This part guards the two right-hand propellers of a small drone and, turned half round, the left-hand two: 4,000 a year. From the frame's centre, at the bottom plate's underside, the 76.2 mm propellers turn at (53, ±40.5), 17 to 25 mm high. Plates 3 and 2 mm thick lie below z 3 and above z 30, with edges 41.7 and 41.4 mm from the rotor axes. Hexagon standoffs, 3.5 mm across flats and 26.9 mm long, stand at (12.9, ±70.8) and (26.1, 0).

Arms 5.8 mm wide, carrying motor leads, leave the front motor at 223° and 146°, mirrored behind. A 19 mm camera sits centred at the nose on M2 side screws at y 63.1, z 14 to 16.3. An antenna mount fixes at the tail by an M2 screw at y −63.1, z 14 and a 2.1 by 5.5 mm upright key at y −66, z 21.2. A USB plug enters at y 12.1 or −12.1, z 19.8. An upper deck in the bay fixes to each ring by two M2 screws 6.8 mm apart, centred at (16.1, ±17.9), z 9 to 12, with a cable tie between them. It must survive wall bumps at −5 °C.

Serving both sides means symmetry fore and aft, so nose and tail get the same tab with the same two slots. Polycarbonate takes cold bumps, and one injection mould with two slides makes every piece.

The bore is 79.4 mm at the parting and opens both ways with 0.6° draft, leaving 1.6 mm round the blades. The outer wall is a band from z 16.3 to 28.8, stiffened by two flanges, with the channel between them drawn by both slides, one each way from the rings' middle. The inner wall is taller and has ledges and recesses for the plates.

The posts are 27 mm long, so the plates squeeze them 0.1 mm before closing on the standoffs. Their sleeves are 3.7 mm across flats at the parting and stop the standoffs turning.

Notches 6.5 mm wide straddle the arms. The inner ones leave 3 mm above the arm for leads; the outer ones rise to z 17.3, so a driver reaches the tab screws. Diamond vents and USB slots pierce the bay side.

CAD program (CadQuery, mm):

```python
"""Duct half."""

import cadquery as cq
from math import acos, atan2, cos, degrees, hypot, radians, sin, tan

MOTOR_X, MOTOR_Y = 53, 40.5
END_POST = (12.9, 70.8)
MID_POST = (26.1, 0)
BOTTOM_T, TOP_T = 3, 2
BAY_H = 27
BAY_TOP = BOTTOM_T + BAY_H
DECK = BAY_TOP + TOP_T
HALF_POSTS = [END_POST, MID_POST, (END_POST[0], -END_POST[1])]
M2_CLEAR = 2.2
STANDOFF_AF = 3.5
SHOULDER, LUG_TIP = (19.3, 65), (14, 73.7)
STRUT_L = 46.5
INNER_STRUT, OUTER_STRUT = 223, 146  # directions from the front right motor
DRAFT = 0.6
PARTING, DRAW = 17, 18  # the walls are thickest at the parting, and taper over DRAW each way
BORE_R = 39.7  # leaves 1.6 mm round a 76.2 mm propeller
WALL, GUSSET_WALL = 1.7, 1.5
RING_R = BORE_R + WALL
SKIRT_Z, BAND_BOTTOM, BAND_TOP, RIM_TOP = -0.5, 16.3, 28.8, 31.7
END_RAMP, MID_RAMP, RAMP_R = (24.5, 40), (34, 44.5), 15  # x where the rim drops to the band
END_ARCH, MID_ARCH, FOOT_R = (28.3, 41.5, 24), (36.5, 47.4, 20), 5  # x where the skirt rises to the band, and radius
FLANGE_W, FLANGE_T, FLANGE_BEVEL, FLANGE_END_X = 1.5, 2, 0.8, 14.3
POST_R, POST_FLARE = 3.2, 10
SLEEVE_AF = STANDOFF_AF + 0.2  # slips over a standoff and keeps it from turning
BRIDGE_X, BRIDGE_R, CROSS_WALL_X, WEB_W = 78.7, 4, 28.3, 30
CHEEK_ROOT = (19.8, 63.8)  # where the wall from the end post meets the ring
CORE_R = 0.95  # on the corners of the mould's cores
REBATE_R, REBATE_PLAY = 41.15, 0.25
LEDGE_R, LEDGE_T, LEDGE_Y = 42.9, 1.3, (25, 55)  # the plates lie on these
NOTCH_W, WIRE_NOTCH_Z = 6.5, 6
VENT_Y, VENT_Z, VENT_PITCH, VENT_LARGE, VENT_SMALL = 40, 20.2, 10, 4.7, 3.3
USB_X, USB_Y, USB_Z, USB_L, USB_H, USB_CHAMFER = (17, 36), 12.1, 19.8, 13.4, 6.8, 2
USB_WALL = 1.3  # between each slot and the three-cornered hole beside it
TAB_X, TAB_T = 9.6, 1.6  # takes a 19 mm micro camera, one M2 screw a side
TAB_TIP_Y, TAB_KNEE_Y, TAB_Z = 60, 65, (11.3, 17.8, 26)
PIVOT_Y, PIVOT_Z = 63.1, 16.3  # top of the screw slot in each tab: from here the pilot camera looks 30 degrees up
TAIL_Z = 14  # its foot, for the tail screws: a straight driver passes under the band
DRIVER_NOTCH_Z = PIVOT_Z + 1
KEY_Y, KEY_Z, KEY_L = 66, 21.2, 5.6  # the upper slot in each tab
SHELF_ANGLE, SHELF_R, SHELF_W, SHELF_Z, SHELF_T = 211.5, 45.2, 10, 9, 3  # a lug on the bay side of each ring
SHELF_HOLE_R, SHELF_PITCH, SHELF_PILOT, SHELF_SLOT = 43.3, 6.8, 1.7, (1.4, 2.8)  # two M2 screws for an upper deck, and a cable tie
EJECTOR, EJECTOR_D, EJECTOR_DEPTH = (30.5, 76.8), 3, 0.1  # the ejector pin's mark on each cheek


def polar(centre, r, angle):
    return centre[0] + r * cos(radians(angle)), centre[1] + r * sin(radians(angle))


def outline(plane, *corners):
    """A polygon; a corner with a third number is rounded to that radius."""
    shape = cq.Workplane(plane).moveTo(*corners[0])
    for i in range(1, len(corners)):
        x, y, *radius = corners[i]
        if not radius:
            shape = shape.lineTo(x, y)
            continue
        r = radius[0]
        corner = cq.Vector(x, y, 0)
        back = (cq.Vector(*corners[i - 1][:2], 0) - corner).normalized()
        ahead = (cq.Vector(*corners[(i + 1) % len(corners)][:2], 0) - corner).normalized()
        half = back.getAngle(ahead) / 2
        start = corner + back * (r / tan(half))
        middle = corner + (back + ahead).normalized() * (r / sin(half) - r)
        end = corner + ahead * (r / tan(half))
        shape = shape.lineTo(start.x, start.y).threePointArc((middle.x, middle.y), (end.x, end.y))
    return shape.close()


def shoulder_x(y, play):
    """x of the plates' slanted end edge at y, moved outward by play."""
    dx, dy = LUG_TIP[0] - SHOULDER[0], LUG_TIP[1] - SHOULDER[1]
    return SHOULDER[0] + (y - SHOULDER[1]) * dx / dy + play * hypot(dx, dy) / dy


RING = (MOTOR_X, MOTOR_Y)
RINGS = [RING, (MOTOR_X, -MOTOR_Y)]
POST_DX, POST_DY = END_POST[0] - MOTOR_X, END_POST[1] - MOTOR_Y
CHEEK_ANGLE = degrees(atan2(POST_DY, POST_DX) - acos((RING_R - POST_R) / hypot(POST_DX, POST_DY)))  # the cheek is tangent to ring and post
RING_END = MOTOR_Y + RING_R
FAR = 100  # beyond the moulding on every side
BOTTOM = PARTING - DRAW


def from_motor(angle):
    """A workplane on the front right motor, with x in the given direction."""
    return cq.Workplane(cq.Plane(origin=(*RING, 0), xDir=(*polar((0, 0), 1, angle), 0), normal=(0, 0, 1)))


def strut_plan(width, angle):
    """A strip from the front right motor toward the body."""
    return from_motor(angle).center(STRUT_L / 2, 0).rect(STRUT_L, width).extrude(2 * DRAW)


def drafted(plan, amount, z):
    """The foot of an upright plan, set at z and drawn up from it with the mould's draft."""
    wires = [wire.moved(cq.Location((0, 0, z))) for wire in plan.faces("<Z").wires().vals()]
    return cq.Workplane(origin=(0, 0, z)).newObject(wires).toPending().extrude(amount, taper=DRAFT)


def both_draws(half):
    """One half of the mould's draw, and its image across the parting."""
    return half.mirror("XY", (0, 0, PARTING), union=True)


def both_sides(part):
    """A part, and its image on the other side of the body."""
    return part.mirror("XZ", union=True)


def hull_plan(grow):
    """Rings, cheeks, end posts and bridge as seen from above, grown outward."""
    ring, post, edge_x = RING_R + grow, POST_R + grow, BRIDGE_X + grow
    half = (
        cq.Workplane()
        .moveTo(*polar(RING, ring, CHEEK_ANGLE))
        .lineTo(*polar(END_POST, post, CHEEK_ANGLE))
        .threePointArc(polar(END_POST, post, 220), polar(END_POST, post, -20))
        .lineTo(*polar(RING, ring, 137))
        .threePointArc(polar(RING, ring, 300), polar(RING, ring, CHEEK_ANGLE))
        .close()
        .extrude(2 * DRAW)
        .edges("|Z")
        .filter(lambda e: e.Center().y < END_POST[1])
        .fillet(CORE_R)
    )
    bridge = cq.Workplane(origin=(MOTOR_X, -WEB_W / 2, 0)).box(edge_x - MOTOR_X, WEB_W, 2 * DRAW, centered=False)
    return (
        both_sides(half)
        .union(bridge)
        .edges("|Z")
        .filter(lambda e: abs(e.Center().x - edge_x) < 0.01)
        .fillet(BRIDGE_R - grow)
    )


def wall_plan():
    """The outside of the walls at the parting: the hull, the cross wall and the middle post."""
    flank = polar(MID_POST, POST_R, 90 + POST_FLARE)
    flare_y = flank[1] + (CROSS_WALL_X - flank[0]) * tan(radians(POST_FLARE))
    middle = (
        cq.Workplane()
        .moveTo(*flank)
        .lineTo(CROSS_WALL_X, flare_y)
        .lineTo(CROSS_WALL_X, WEB_W / 2)
        .lineTo(MOTOR_X, WEB_W / 2)
        .lineTo(MOTOR_X, -WEB_W / 2)
        .lineTo(CROSS_WALL_X, -WEB_W / 2)
        .lineTo(CROSS_WALL_X, -flare_y)
        .lineTo(flank[0], -flank[1])
        .threePointArc((MID_POST[0] - POST_R, 0), flank)
        .close()
        .extrude(2 * DRAW)
    )
    return (
        hull_plan(0)
        .union(middle)
        .edges("|Z")
        .filter(lambda e: abs(e.Center().x - CROSS_WALL_X) < 0.01)
        .fillet(CORE_R)
    )


def walls():
    """All walls, still solid. The bay side of each cheek runs straight from the end post to the ring."""
    cheek = (
        outline("XY", END_POST, CHEEK_ROOT, RING, polar(RING, BORE_R, CHEEK_ANGLE))
        .extrude(DRAW, taper=DRAFT)
        .translate((0, 0, PARTING))
    )
    return both_draws(drafted(wall_plan(), DRAW, PARTING).union(both_sides(cheek)))


def waisted_core(r):
    """A round core that is narrowest at the parting."""
    wide = r + DRAW * tan(radians(DRAFT))
    return outline(
        "XZ", (0, PARTING - DRAW), (wide, PARTING - DRAW), (r, PARTING), (wide, PARTING + DRAW), (0, PARTING + DRAW)
    ).revolve(360, (0, 0, 0), (0, 1, 0))


def sleeve_cores():
    """The hexagonal cores of the posts, narrowest at the parting."""
    wide = SLEEVE_AF + 2 * DRAW * tan(radians(DRAFT))
    return both_draws(
        cq.Workplane(origin=(0, 0, BOTTOM))
        .pushPoints(HALF_POSTS)
        .polygon(6, wide / cos(radians(30)))
        .extrude(DRAW, taper=DRAFT)
    )


def above_rim(ramp, drop=0):
    """Side view of all that lies above the rim."""
    return outline("XZ", (0, RIM_TOP - drop), (ramp[0], RIM_TOP - drop, RAMP_R), (ramp[1], BAND_TOP - drop, RAMP_R), (FAR, BAND_TOP - drop), (FAR, FAR), (0, FAR))


def below_skirt(arch):
    """Side view of all that lies below the skirt and the band."""
    return outline("XZ", (0, SKIRT_Z), (0, -FAR), (FAR, -FAR), (FAR, BAND_BOTTOM), (arch[1], BAND_BOTTOM, arch[2]), (arch[0], SKIRT_Z, FOOT_R))


def channel_side():
    """Side view of the channel between the flanges. It opens both ways from the rings' middle, for the two slides."""
    def t(x):
        return FLANGE_T - abs(x - MOTOR_X) * tan(radians(DRAFT))
    (foot, knee, r), (high, low) = END_ARCH, END_RAMP
    back = t(foot) * tan(atan2(BAND_BOTTOM - SKIRT_Z, knee - foot) / 2)
    return outline("XZ", (0, SKIRT_Z + t(0)), (foot - back, SKIRT_Z + t(foot), FOOT_R - t(foot)),
                   (knee - back, BAND_BOTTOM + 2 * t(MOTOR_X) - t(knee), r + t(knee)), (FAR, BAND_BOTTOM + t(FAR)),
                   (FAR, BAND_TOP - t(FAR)), (MOTOR_X, BAND_TOP - t(MOTOR_X)),
                   (low, BAND_TOP - t(low), RAMP_R), (high, RIM_TOP - t(high), RAMP_R), (0, RIM_TOP - t(0)))


def flanges():
    """The two bevelled flanges that stiffen band and cheeks, round the outside from one end post to the other."""
    hull = hull_plan(FLANGE_W)
    rim = hull.faces("<Z").wires().val()
    bay = [(0, FAR), (FLANGE_END_X - REBATE_PLAY, FAR), (FLANGE_END_X - REBATE_PLAY, END_POST[1]), (MOTOR_X, END_POST[1])]

    def outside(edge):
        middle = edge.positionAt(0.5)
        return rim.distance(cq.Vertex.makeVertex(middle.x, middle.y, 0)) < 0.01

    ribs = hull.cut(outline("XY", *bay, *((x, -y) for x, y in reversed(bay))).extrude(FAR)).translate((0, 0, BOTTOM))
    for side in (above_rim(END_RAMP), below_skirt(END_ARCH)):
        ribs = ribs.cut(side.extrude(FAR, both=True))
    ribs = ribs.edges("not |Z").filter(outside).chamfer(FLANGE_BEVEL)
    return ribs.cut(channel_side().extrude(FAR, both=True))


def tab_openings():
    """The two slots of a tab, as seen along x."""
    return (
        cq.Workplane("YZ")
        .pushPoints([(PIVOT_Y, (TAIL_Z + PIVOT_Z) / 2)])
        .slot2D(PIVOT_Z - TAIL_Z + M2_CLEAR, M2_CLEAR, 90)
        .pushPoints([(KEY_Y, KEY_Z)])
        .slot2D(KEY_L, M2_CLEAR, 90)
        .extrude(END_POST[0])
    )


def camera_tab():
    """The tab on an end post: the pilot camera pivots on it at the nose, and the antenna mount is fixed to it at the tail."""
    root = END_POST[1]
    half = (
        outline("XY", (TAB_X, TAB_TIP_Y), (TAB_X + TAB_T, TAB_TIP_Y), (TAB_X + TAB_T, root), (TAB_X, root))
        .extrude(DRAW, taper=DRAFT)
        .translate((0, 0, PARTING))
    )
    side = outline("YZ", (TAB_TIP_Y - 1, TAB_Z[0]), (root + 1, TAB_Z[0]), (root + 1, TAB_Z[2]), (TAB_KNEE_Y, TAB_Z[2]), (TAB_TIP_Y, TAB_Z[1]), (TAB_TIP_Y - 1, TAB_Z[1]))
    return both_draws(half).intersect(side.extrude(END_POST[0])).cut(tab_openings())


def shelf():
    """The lug on the bay side of the front ring, with two screw holes and a tie slot."""
    lug = (
        from_motor(SHELF_ANGLE)
        .center((BORE_R + SHELF_R) / 2, 0)
        .rect(SHELF_R - BORE_R, SHELF_W)
        .extrude(SHELF_T)
        .edges("|Z")
        .fillet(CORE_R)
    )
    openings = (
        from_motor(SHELF_ANGLE)
        .center(SHELF_HOLE_R, 0)
        .rect(*SHELF_SLOT)
        .pushPoints([(0, SHELF_PITCH / 2), (0, -SHELF_PITCH / 2)])
        .circle(SHELF_PILOT / 2)
        .extrude(SHELF_T)
    )
    return lug.cut(openings).translate((0, 0, SHELF_Z))


def notch_cores(angle, top):
    """The notches that straddle a strut of each ring."""
    return both_sides(drafted(strut_plan(NOTCH_W, angle), top - BOTTOM, BOTTOM))


def rebate(z, height, taper=0):
    """The recess that a plate lies in."""
    knee_x = shoulder_x(TAB_TIP_Y, REBATE_PLAY)
    slant = (LUG_TIP[1] - TAB_TIP_Y) / (knee_x - FLANGE_END_X)
    end = [(CROSS_WALL_X + 2 * WALL, MOTOR_Y), (knee_x, TAB_TIP_Y), (0, LUG_TIP[1] + FLANGE_END_X * slant)]
    recess = outline("XY", *end, *((x, -y) for x, y in reversed(end))).extrude(height, taper=taper)
    recess = recess.union(cq.Workplane().moveTo(FLANGE_END_X / 2, 0).rect(FLANGE_END_X, 2 * FAR).extrude(height, taper=taper))
    for ring in RINGS:
        recess = recess.cut(cq.Workplane().moveTo(*ring).circle(REBATE_R).extrude(height, taper=-taper))
    return recess.translate((0, 0, z))


def cheek_core():
    """The hollow behind a cheek, open below."""
    plan = (
        outline("XY", RING, polar(RING, BORE_R, CHEEK_ANGLE), polar(END_POST, POST_R - WALL, CHEEK_ANGLE), END_POST)
        .extrude(2 * DRAW)
        .cut(outline("XY", (0, MOTOR_Y), (shoulder_x(MOTOR_Y, WALL), MOTOR_Y), (shoulder_x(RING_END, WALL), RING_END), (0, RING_END)).extrude(2 * DRAW))
        .cut(cq.Workplane().moveTo(*RING).circle(RING_R).extrude(2 * DRAW))
        .cut(strut_plan(NOTCH_W + 2 * LEDGE_T, OUTER_STRUT))
        .edges("|Z")
        .fillet(CORE_R)
    )
    return drafted(plan, DECK, BOTTOM).cut(above_rim(END_RAMP, FLANGE_T).extrude(FAR, both=True))


def gusset_plan():
    """The two three-cornered holes between the rings."""
    plan = cq.Workplane(origin=(CROSS_WALL_X + GUSSET_WALL, -WEB_W / 2, 0)).box(
        BRIDGE_X - CROSS_WALL_X - 2 * GUSSET_WALL, WEB_W, 2 * DRAW, centered=False
    )
    for ring in RINGS:
        plan = plan.cut(cq.Workplane().moveTo(*ring).circle(BORE_R + GUSSET_WALL).extrude(2 * DRAW))
    return plan.edges("|Z").fillet(CORE_R)


def vent_cores():
    """The diamond vents of both rings: two rows of large ones, small ones between."""
    return both_sides(
        cq.Workplane("YZ", origin=(TAB_X, VENT_Y, VENT_Z))
        .rarray(VENT_PITCH, VENT_PITCH, 3, 2)
        .polygon(4, hypot(VENT_LARGE, VENT_LARGE))
        .rarray(VENT_PITCH, VENT_PITCH, 4, 1)
        .polygon(4, hypot(VENT_SMALL, VENT_SMALL))
        .extrude(VENT_PITCH, taper=DRAFT)
    )


def usb_cores():
    """The two slots that lead to the controller's USB socket."""
    slot = cq.Sketch().rect(USB_L, USB_H).vertices().chamfer(USB_CHAMFER).reset()
    return both_sides(
        cq.Workplane("YZ", origin=(USB_X[0], USB_Y, USB_Z))
        .placeSketch(slot)
        .extrude(USB_X[1] - USB_X[0], taper=DRAFT)
    )


def usb_wall():
    """The wall behind the inner end of a USB slot. It stands on the parting, in the corner of the three-cornered hole."""
    corner_x, corner_y = CROSS_WALL_X + GUSSET_WALL, USB_Y - USB_L / 2 - USB_WALL
    height = USB_Z + USB_H / 2 - PARTING
    return (
        outline("XY", (CROSS_WALL_X, USB_Y), (CROSS_WALL_X, corner_y - USB_WALL), (corner_x, corner_y - USB_WALL),
                (corner_x, corner_y, CORE_R), (USB_X[1], corner_y), (USB_X[1], USB_Y))
        .extrude(height, taper=DRAFT)
        .cut(cq.Workplane().moveTo(*RING).circle(BORE_R + GUSSET_WALL / 2).extrude(height, taper=-DRAFT))
        .translate((0, 0, PARTING))
    )


def make_duct_half():
    # walls, and the ledges for the plates
    duct = walls()
    ledge_box = cq.Workplane(origin=(0, LEDGE_Y[0], 0)).box(MID_POST[0], LEDGE_Y[1] - LEDGE_Y[0], DECK, centered=False)
    for z in (BOTTOM_T, BAY_TOP - LEDGE_T):
        ledge = cq.Workplane(origin=(*RING, z)).circle(LEDGE_R).extrude(LEDGE_T).intersect(ledge_box)
        duct = duct.union(both_sides(ledge))
    # side view: the middle between the rings, then nose and tail
    for side in (above_rim(MID_RAMP), below_skirt(MID_ARCH)):
        duct = duct.cut(side.extrude(MOTOR_Y, both=True))
    for side in (above_rim(END_RAMP), below_skirt(END_ARCH)):
        end = side.extrude(FAR).translate((0, -MOTOR_Y, 0))
        duct = duct.cut(end).cut(end.mirror("XZ"))
    duct = duct.union(flanges()).union(both_sides(camera_tab())).union(both_sides(shelf()))
    # bores, sleeves for the standoffs, and the cored hollows
    for x, y in RINGS:
        duct = duct.cut(waisted_core(BORE_R).translate((x, y, 0)))
    duct = duct.cut(sleeve_cores())
    duct = duct.cut(both_draws(drafted(gusset_plan(), DRAW, BOTTOM)))
    duct = duct.cut(both_sides(cheek_core()))
    # rebates for the plates, and notches for struts, motor leads and driver
    duct = duct.cut(rebate(BAY_TOP, TOP_T))
    duct = duct.cut(rebate(BOTTOM, BOTTOM_T - BOTTOM, DRAFT))
    duct = duct.cut(notch_cores(INNER_STRUT, WIRE_NOTCH_Z)).cut(notch_cores(OUTER_STRUT, DRIVER_NOTCH_Z))
    # vents and USB slots
    duct = duct.union(both_sides(usb_wall()))
    duct = duct.cut(vent_cores()).cut(usb_cores())
    # ejector marks
    pins = cq.Workplane().pushPoints([EJECTOR, (EJECTOR[0], -EJECTOR[1])]).circle(EJECTOR_D / 2).extrude(DECK)
    return duct.cut(pins.intersect(above_rim(END_RAMP, EJECTOR_DEPTH).extrude(FAR, both=True)))


result = make_duct_half()
```
